Each spray head of our robot is tilted by a servo with a disc on both ends of its output. I need the piece that links those discs to the head. Two a robot, 200 a year.

Take the tilt axis as zero.
- The discs' outer faces are 51 mm apart. Each has four M3 threads on a 16 mm circle, at 45°.
- The head's mounting face is upright, 36 mm ahead of the axis. Two M4 screws go in there at the height of the axis, 28 mm apart.
- The servo and its cradle sit between the discs and are 40 to 44 mm wide. Their farthest corner ahead of the axis is 28.4 mm from it, and the head tilts from 10° down to 60° up.

If the nozzle is jammed, the servo pushes with 12 N m. The part works outdoors, in disinfectant mist.

A U round the servo picks up both discs, so the head is held from two sides and the output shaft isn't bent. I make it from 3 mm DC01 sheet, laser-cut, bent twice and powder coated against the mist.

The cheeks are 51 mm apart inside. The web's outer face lies 36 mm ahead of the axis and its inner face at 33 mm. The cradle's corner swings at 28.4 mm, so it clears the web by more than 4 mm at any tilt.

The strip is 28 mm wide, enough for the 16 mm screw circle. The free ends are rounded, 14 mm behind the axis.

With the nozzle jammed, each half of the web is twisted by 6 N m. For a strip of 28 × 3 mm that is 6,000 × 3 / 252 = 71 MPa of shear. In 2 mm sheet it would be more than double.

Holes are 3.4 mm for M3 and 4.6 mm for M4, which leaves some play for aligning the head.

The model, in FreeCAD:

```python
"""Head bracket. The origin is on the tilt axis, midway between the discs; x runs along the axis, y up and z ahead."""

import math
import FreeCAD as App
import Part
from FreeCAD import Vector

SERVO = (56, 30, 44)
HORN = (24, 3.5)
HORN_PCD = 16
MOUNT_T = 3
HEAD_AT = (99, 68)  # a point in the head: how far above and ahead of the tilt axis
FOOT_BACK = 32  # from that point back to the head's mounting face


def polar(radius, angle):
    return (radius * math.cos(math.radians(angle)), radius * math.sin(math.radians(angle)))


def ring(diameter, count, start=45):
    return [polar(diameter / 2, start + 360 * k / count) for k in range(count)]


YOKE_HALF, YOKE_REACH, YOKE_R, YOKE_SCREWS = SERVO[2] / 2 + HORN[1] + MOUNT_T, HEAD_AT[1] - FOOT_BACK, 14, 28


def rounded_block(half, top, radius):
    """A block from the feet of the yoke up to top, with its two top edges along y rounded."""
    block = Part.makeBox(2 * half, 2 * YOKE_R, top + YOKE_R, Vector(-half, -YOKE_R, -YOKE_R))
    edges = [e for e in block.Edges
             if e.CenterOfMass.z > top - 0.01 and abs(e.CenterOfMass.x) > half - 0.01]
    return block.makeFillet(radius, edges)


def make_head_bracket():
    # a bent sheet; the inside radius is one thickness
    outside = rounded_block(YOKE_HALF, YOKE_REACH, 2 * MOUNT_T)
    inside = rounded_block(YOKE_HALF - MOUNT_T, YOKE_REACH - MOUNT_T, MOUNT_T)
    yoke = outside.cut(inside)

    feet = [e for e in yoke.Edges
            if e.CenterOfMass.z < -YOKE_R + 0.01 and abs(e.CenterOfMass.y) > YOKE_R - 0.01]
    yoke = yoke.makeFillet(YOKE_R - 2, feet)

    holes = [Part.makeCylinder(3.4 / 2, 2 * YOKE_HALF, Vector(-YOKE_HALF, y, z), Vector(1, 0, 0))
             for y, z in ring(HORN_PCD, 4)]
    holes += [Part.makeCylinder(4.6 / 2, MOUNT_T, Vector(k * YOKE_SCREWS / 2, 0, YOKE_REACH - MOUNT_T))
              for k in (-1, 1)]
    return yoke.cut(holes).removeSplitter()


result = make_head_bracket()
Part.show(result)
```
